- Hinge for a finger lever on a small zinc-cast module; one on each side, 200,000 a year.
- Datum: the flat side of the casting, measured outward.
- The casting offers a plain round hole, 1.3 mm in diameter and 3 mm deep.
- A sliding strip, 0.5 mm thick, passes from 0.1 to 0.6 mm, with a slot 1.9 mm wide.
- The lever's leg, 0.7 mm thick with a 1.9 mm hole, lies from 1.22 to 1.92 mm and needs 0.24 mm more to spring outward. It must turn freely and not come off.
- Load: up to 37 N across the pin, at most 1.8 mm out.
- Everything must end within 3.9 mm of the casting, beside the next module.
- Indoor air, 0 to 70 °C.

The hole is blind, so the pin has to hold by its own grip. A knurled shank, 1.35 mm in the 1.3 mm hole and 2.6 mm long, is pressed in until a shoulder meets the casting. The shoulder sets the depth, so the lever cannot be pinched.

Outside, a 1.7 mm journal runs in the 1.9 mm holes. Its length is 1.92 + 0.24 = 2.16 mm, which leaves the leg room to spring. A 2.6 mm head, 0.45 mm thick, keeps the lever on, and the pin ends 2.6 mm out.

The weakest section is the shank at the shoulder: 37 x 1.8 / 0.242 mm³ = 275 MPa. Cold-headed 304 wire is work-hardened enough for that. Heading from journal-size wire also makes head and shank without turning.

The model, in OpenSCAD:

```openscad
// Pivot pin.

$fn = 96;

WIDTH = 18.35;
SIDE = WIDTH / 2;
NOSE_SIDE = SIDE - 0.6;
BAIL_T = 0.7;
BAIL_Y = 9.8;
PIP_BITE = 0.12;
PIN_D = 1.35;
PIN_L = 2.6;
JOURNAL_D = 1.7;
HEAD_D = 2.6;
HEAD_H = 0.45;
HEAD_FILLET = 0.35;
JOURNAL_L = BAIL_Y + BAIL_T + 2 * PIP_BITE - NOSE_SIDE;  // room for the lever's leg to spring outward

PIN_PROFILE = [
    [0, -PIN_L],
    [PIN_D / 2 - 0.15, -PIN_L],
    [PIN_D / 2, 0.3 - PIN_L],
    [PIN_D / 2, 0],
    [JOURNAL_D / 2, 0],
    [JOURNAL_D / 2, JOURNAL_L],
    [HEAD_D / 2, JOURNAL_L],
    for (i = [0 : $fn / 4])
        let (a = i * 360 / $fn)
            [HEAD_D / 2 - HEAD_FILLET * (1 - cos(a)),
             JOURNAL_L + HEAD_H - HEAD_FILLET * (1 - sin(a))],
    [0, JOURNAL_L + HEAD_H]
];

module pin() {
    rotate_extrude()
        polygon(PIN_PROFILE);
}

pin();
```
